Control cards in a plasma asher stand upright behind narrow front plates, and each is drawn out forward together with its plate. The carrier joins card and plate. Sizes are from the centre of the plate's rear face.

- The plate is held by two M3 screws, driven from the front, 117 mm above and below the centre.
- The card is 100 mm deep and 160 mm high. Its M3 screws lie 25 and 115 mm behind the plate, 75 mm above and below the centre. A fifth lies 102 mm back at centre height.
- The card's solder side lies 1 mm left of the centre line, seen from the front, 10 mm from the carrier's far face.
- Cables are plugged in by hand at the card's rear edge.
- Frame bars leave a passage from 123 mm below the centre to 138 mm above it.
- The narrowest plate is 68 mm wide.
- 120 carriers a year.

One bend is enough to hold a card square to its front plate. The carrier is an angle of 1.5 mm 5052 sheet, 245 mm high, with a 22 mm flange against the plate and a side that runs 130 mm back.

The two plate screws pass through the middle of the flange, 11 mm from the side's outer face. With the card 10 mm from that face, its solder side comes 1 mm from the centre line, as asked.

The height follows from the screws and the passage. At 245 mm, 5.5 mm remain beyond each screw's axis, and the lower end still clears the frame bar by 0.5 mm.

All seven holes are 4.2 mm, for pressed-in M3 nuts and standoffs, so no loose nuts have to be held behind a card. The fifth card hole lies near the rear edge, where plugs are pushed on and the card would otherwise bend between its corners.

The carrier is laser-cut and folded once, which needs no tooling at 120 a year. It stays bare.

The part in FreeCAD (millimetres):

```python
"""Card carrier. The side lies on z = 0 and runs back along x; the flange at x = 0 lies against the front plate.

y points up from the plate's centre, and z to the right, seen from the front; z = 0 lies 11 mm left of that centre.
"""

import math

import FreeCAD as App
import Part
from FreeCAD import Vector

SIDES = (-1, 1)
CLINCH_HOLE = {3: 4.2, 4: 5.4, 5: 6.4, 6: 8.7}
CARD_SCREW_Z = 117
CARRIER_H, CARRIER_D, CARRIER_T, CARRIER_OFF = 245, 130, 1.5, 11
CARD_L = 160
CARD_W = 100
BOARD_HOLE_IN = 5
CARD_Y = 70
CARD_STAY = (32, 0)  # a fifth screw takes the push of the plugs


def corners(w, h):
    return [(sx * w / 2, sy * h / 2) for sy in SIDES for sx in SIDES]


def holes(d, depth, at, direction):
    return [Part.makeCylinder(d / 2, depth, p, direction) for p in at]


def folded(flange, side, t, y):
    """Section of bent sheet, inside radius t. The flange stands along z, the side runs along x."""
    r = 2 * t
    c = math.sqrt(0.5)

    def at(x, z):
        return Vector(x, y, z)

    return Part.Face(Part.Wire([
        Part.LineSegment(at(0, flange), at(0, r)).toShape(),
        Part.Arc(at(0, r), at(r - r * c, r - r * c), at(r, 0)).toShape(),
        Part.LineSegment(at(r, 0), at(side, 0)).toShape(),
        Part.LineSegment(at(side, 0), at(side, t)).toShape(),
        Part.LineSegment(at(side, t), at(r, t)).toShape(),
        Part.Arc(at(r, t), at(r - t * c, r - t * c), at(t, r)).toShape(),
        Part.LineSegment(at(t, r), at(t, flange)).toShape(),
        Part.LineSegment(at(t, flange), at(0, flange)).toShape(),
    ]))


def bent(flange, side, t, long):
    return folded(flange, side, t, -long / 2).extrude(Vector(0, long, 0))


def board_holes(w, h):
    return corners(w - 2 * BOARD_HOLE_IN, h - 2 * BOARD_HOLE_IN)


def card_holes():
    return board_holes(CARD_W, CARD_L) + [CARD_STAY]


carrier = bent(2 * CARRIER_OFF, CARRIER_D, CARRIER_T, CARRIER_H)
carrier = carrier.cut(
    holes(CLINCH_HOLE[3], CARRIER_T, [Vector(CARD_Y + x, y, 0) for x, y in card_holes()], Vector(0, 0, 1))
    + holes(CLINCH_HOLE[3], CARRIER_T, [Vector(0, s * CARD_SCREW_Z, CARRIER_OFF) for s in SIDES], Vector(1, 0, 0))
)

result = carrier
Part.show(result)
```
